The vehicle is a 6.5 kg ROV that stands on four legs on decks and rock. This is the right rear one.

Its top meets the underside of a plastic side rail, 34 mm wide and 74 mm above the floor. Two M5 screws come down through the rail on its centreline, 32 mm apart, and end 21 mm below its underside. Measured from the point midway between them, the rail ends 30 mm aft. A foam block in the rail's underside ends 27 mm forward, and the leg must carry that end.

The leg also holds two steel trim plates, 28 x 32 x 4 mm, each with an M4 screw hole in its middle. The crew changes them from outside. One M4 screw holds them, in a stainless insert 5 mm across and 8 mm long that is pressed into the leg. At worst the vehicle lands on one leg, with 63 N from any side. Weight in water should be near nothing. We need 50 a year.

HDPE is slightly lighter than water, takes knocks and doesn't corrode. Its threads would strip, though, so each M5 screw ends in a stainless cross dowel, in a 10.2 mm hole 14 mm below the top.

The leg is milled from both faces of a 25 mm plate. A sideways 63 N at the sole bends the section through the dowels by about 63 x 60 = 3,800 N mm; with 36 mm of width left there, that is 1 MPa.

The top runs from 34 mm forward to 26 mm aft of the midpoint, so it reaches 7 mm under the foam. The leg leans aft, to a sole 44 mm long before rounding. An 8 mm pocket in the outer face takes both plates flush, low down where ballast rights the vehicle. The sole's corners are rounded by 12 mm, and the edges of both faces by 6 mm, except along the top.

The model, in build123d:

```python
"""Right rear leg, lying flat: x runs aft from midway between the M5 screws, y runs up from the sole, and z = 0 is the outer face."""

from build123d import *

HULL_Z = 207                                    # height of the hull's axis above the floor
KEEL_Z = -89
CROSS_T = 5
CROSS_DROP = 39
CROSS_TOP = HULL_Z + KEEL_Z
RAIL_Z = CROSS_TOP - CROSS_DROP - CROSS_T       # the rail's underside
BOLT_HALF = 16
LEG_T = 25
LEG_CORNER = 12
LEG_ROUND = 6
LEG_TOPS, LEG_SOLES = ((-68, 34), (-34, 26)), ((-64, 19), (0, 44))  # from, to; each top carries one end of the rail's foam block
DOWEL_L = 12
DOWEL_DROP = 14
DOWEL_HOLE = 10.2
LEG_BOLT_HOLE = (6, 25)
BALLAST, BALLAST_T, BALLAST_Z = (28, 32, 5), 4, 28      # width, height, corner
BALLAST_AT, BALLAST_STACKS = ((-41, -7), (14,)), (4, 2)     # pockets of each leg and the plates that each has room for
BALLAST_POCKET = (BALLAST[0] + 1, BALLAST[1] + 1, BALLAST[2] + 0.5)
DOWN = (Align.CENTER, Align.CENTER, Align.MAX)
SIDES = (-1, 1)


def at(point, way=(0, 0, 1)):
    """A place at point whose z is way."""
    return Location(Plane(origin=point, z_dir=way))


def holes(places, d, depth):
    with Locations(*places):
        Cylinder(d / 2, depth, align=DOWN, mode=Mode.SUBTRACT)


def leg_outline(k, side):
    """k is 0 for the front leg and 1 for the rear one; x runs aft on the right side and forward on the left."""
    corners = [(side * x, 0) for x in LEG_SOLES[k]] + [(side * x, RAIL_Z) for x in reversed(LEG_TOPS[k])]
    with BuildSketch() as outline:
        Polygon(*corners[::side], align=None)
        fillet(outline.vertices().group_by(Axis.Y)[0], LEG_CORNER)
    return outline.sketch


k = 1
side = 1

pockets = [Pos(side * x, BALLAST_Z, 0) for x in BALLAST_AT[k]]
with BuildPart() as plate:
    extrude(leg_outline(k, side), LEG_T, dir=(0, 0, -1))
    fillet([e for face in plate.faces().filter_by(Axis.Z) for e in face.edges() if e.center().Y < RAIL_Z - 1], LEG_ROUND)
    with BuildSketch():
        with Locations(*pockets):
            RectangleRounded(*BALLAST_POCKET)
    extrude(amount=-BALLAST_STACKS[k] * BALLAST_T, mode=Mode.SUBTRACT)
    holes(pockets, 5, LEG_T)
    holes([Pos(t * BOLT_HALF, RAIL_Z - DOWEL_DROP, 0) for t in SIDES], DOWEL_HOLE, (LEG_T + DOWEL_L) / 2)
    holes([at((t * BOLT_HALF, RAIL_Z, -LEG_T / 2), (0, 1, 0)) for t in SIDES], *LEG_BOLT_HOLE)

result = plate.part
```
